One of these locks each side of a floodlight's tilting head to its bracket and shows the angle against a pointer on the head; 40,000 a year, outdoors. From the pivot axis and the root plane of the head's teeth (72 radial teeth, 1.25 mm high, from 21.5 to 24.8 mm radius, flanks 34° from the axis), the bracket's arm lies from 1.75 to 5.75 mm out, is 40 mm wide with a round end, and has a 20.6 mm hole on the axis and two 6 mm holes 16 mm toward the wall and 11 mm either side. An M8 cap screw with a 13 mm head, 8 mm high on a 0.8 mm washer, clamps with 5 kN, a 12.4 mm spring pushes outward from 0.25 mm, and the joint must carry 18 N m.

The moment has to pass from the arm to the head's teeth without play. I die cast the dial in A380, since teeth, pocket, pegs and marks can all lie along one pull. The teeth stay uncoated.

It is 50 mm across, with 48 teeth; none cross the pocket's mouth, where the arm leaves. At 23 mm mean radius the moment parts the teeth with 18 / 0.023 × tan 34° = 0.53 kN, well under the clamp.

Two pegs, 22 mm apart, take 18 / 0.022 = 820 N each. They are 6.1 mm at the root, so they wedge in the 6 mm holes, and their 20° taper lets them go again. A 20 mm hub guides the dial on the arm while the screw is slack.

The screw's seat is 10 mm deep, which hides the 8.8 mm of head and washer. Five cored pockets thin the thick plate between ribs, to 2.5 mm under the marks. Twelve marks, 30° apart, show the angle.

The model, in CadQuery:

```python
"""Dial. Teeth on z = 0, marks on top; the bracket leaves toward +x.

z = 0 is the root plane of the dial's own teeth, 1.35 mm out from that of the head's teeth.
STRIP_Y, DIAL_Y, HUB_Y, BOSS_Y and DIAL_FOOT count along the pivot axis from the middle of the floodlight.
"""

import math
import cadquery as cq

WALL = 3
DRAFT = 1.5
STRIP_W = 40
STRIP_T = 4
STRIP_Y = 127.5
DIAL_D, DIAL_Y, TEETH, TOOTH_R = 50, 140, 72, (21.5, 24.8)
TOOTH_H, TOOTH_FLANK = 1.25, [(0.475, 0), (0.125, 1.05)]  # half width in pitches, and height; above the flank the tip is pointed
TOOTH_MESH = 1.35  # from root to root when the flanks touch
TICKS = 12
TICK_R = (15.5, 22.5)
HEAD_SEAT = 10
HUB_D, HUB_Y, PLAY = 20, 126, 0.6  # the dial's hub and pocket guide it on the bracket while the screw is slack
KEYS, KEY_D, KEY_L = [(16, -11), (16, 11)], 6, 3.8  # tapered pegs of the dial wedge in reamed holes of the bracket
KEY_GRIP, KEY_TAPER = 0.1, 20  # larger at the root than their holes, and steep enough to let go
TOOTH_CLEAR = 0.5
BOSS_Y = STRIP_Y - TOOTH_CLEAR - TOOTH_H
DIAL_FOOT = BOSS_Y + TOOTH_MESH
DIAL_H, POCKET_H, HUB_L = DIAL_Y - DIAL_FOOT, STRIP_Y + STRIP_T - DIAL_FOOT, DIAL_FOOT - HUB_Y


def teeth():
    """A ring of radial face teeth standing on z = 0."""
    profiles = []
    for r in TOOTH_R:
        p = 2 * math.pi * r / TEETH
        profiles.append([(w * p, z) for w, z in TOOTH_FLANK] + [(0, TOOTH_H)] + [(-w * p, z) for w, z in TOOTH_FLANK[::-1]])
    tooth = (
        cq.Workplane("YZ", origin=(TOOTH_R[0], 0, 0))
        .polyline(profiles[0]).close()
        .workplane(offset=TOOTH_R[1] - TOOTH_R[0])
        .polyline(profiles[1]).close()
        .loft(ruled=True)
        .val()
    )
    return cq.Workplane().newObject([tooth.rotate((0, 0, 0), (0, 0, 1), 360 * k / TEETH) for k in range(TEETH)])


dial = cq.Workplane(obj=cq.Solid.makeCone(DIAL_D / 2, DIAL_D / 2 - 0.7, DIAL_H)).faces(">Z").edges().fillet(0.8)

ring_of_teeth = teeth().rotate((0, 0, 0), (1, 0, 0), 180).rotate((0, 0, 0), (0, 0, 1), 180 / TEETH)
dial = dial.union(ring_of_teeth.solids().filter(lambda tooth: tooth.Center().x < 11.5))  # none across the pocket's mouth

# pocket for the bracket's end
pocket = (
    cq.Workplane("XY", origin=(0, 0, POCKET_H))
    .center(DIAL_D / 2, 0)
    .slot2D(DIAL_D + STRIP_W + PLAY, STRIP_W + PLAY)
    .extrude(-POCKET_H - 2, taper=-DRAFT)
)
dial = dial.cut(pocket)

hub = cq.Solid.makeCone(HUB_D / 2 - 0.2, HUB_D / 2, POCKET_H + HUB_L, pnt=cq.Vector(0, 0, -HUB_L))
dial = dial.union(cq.Workplane(obj=hub))

keys = (
    cq.Workplane("XY", origin=(0, 0, POCKET_H))
    .pushPoints(KEYS)
    .circle((KEY_D + KEY_GRIP) / 2)
    .extrude(-KEY_L, taper=KEY_TAPER)
)
dial = dial.union(keys)

# cored between the ribs that carry the clamp
cores = (
    cq.Workplane("XY", origin=(0, 0, POCKET_H))
    .polarArray(15.5, 120, 120, 5)
    .circle(3)
    .extrude(DIAL_H - POCKET_H - WALL, taper=4)
)
dial = dial.cut(cores)

# the screw's seat
seat = (
    cq.Workplane("XZ")
    .polyline([(0, -HUB_L), (4.55, -HUB_L), (4.25, DIAL_H - HEAD_SEAT), (6.8, DIAL_H - HEAD_SEAT), (7.2, DIAL_H), (0, DIAL_H)])
    .close()
    .revolve(360, (0, 0, 0), (0, 1, 0))
)
dial = dial.cut(seat)

ticks = (
    cq.Workplane("XY", origin=(0, 0, DIAL_H))
    .polarArray(sum(TICK_R) / 2, 0, 360, TICKS)
    .slot2D(TICK_R[1] - TICK_R[0], 1.4)
    .extrude(-0.5, taper=15)
)
dial = dial.cut(ticks)

result = dial
```
